A mower's handle has a straight length on each side, between the lower handle and the hand loop. I'd like you to design that length.

Its foot is welded into a steel saddle with an inner radius of 9.5 mm, which wraps the outer half of its first 38 mm. Measured from the foot, the loop's own tube begins at 337 mm, and yours must butt against it. A sleeve with a 19.4 mm bore covers the last 40 mm, and an M6 bolt crosses it at 323 mm, square to the plane of the handle.

A hard push puts 100 N along the tube and at most 18 N·m of bending in the handle's plane. It lives outdoors and in sheds. Two go on each mower, so 60,000 a year.

Saddle and sleeve both call for a 19 mm round, so what is left to choose is material, wall and how the ends are made. I take S235 tube with a 1.2 mm wall. Its section modulus is 281 mm³, so 18 N·m gives 64 MPa, well under the 235 MPa yield. The bolt hole lies on the neutral axis of that bending and costs almost nothing.

Both ends are sawn square. The tube is 337 mm long, so the push passes straight into the loop's tube and the bolt only keeps the joint together. The 6.6 mm hole leaves 10.7 mm of metal to the end. Powder coat goes on after the saddle is welded, and the sleeve's 0.4 mm of clearance has room for it.

The part in FreeCAD (millimetres):

```python
"""Middle tube."""

import FreeCAD as App
import Part
from FreeCAD import Vector

TUBE_D = 19
TUBE_WALL = 1.2
# distances along the tube from the saddle's bend, which lies 4 mm above the tube's foot; the part itself starts with its foot at z = 0
TUBE_FOOT, TOP_BOLT, BUTT = -4, 319, 333
BOLT_HOLE = 6.6


def bolt_hole(height, d=BOLT_HOLE):
    return Part.makeCylinder(d / 2, 32, Vector(-16, 0, height), Vector(1, 0, 0))


def pierced_tube(d, wall, length, hole_at):
    return sleeve(d - 2 * wall, d, length).cut(bolt_hole(hole_at))


MIDDLE_TUBE = (TUBE_D, TUBE_WALL, BUTT - TUBE_FOOT, TOP_BOLT - TUBE_FOOT)


def sleeve(bore, outside, length):
    return Part.makeCylinder(outside / 2, length).cut(Part.makeCylinder(bore / 2, length))


result = pierced_tube(*MIDDLE_TUBE)
Part.show(result)
```
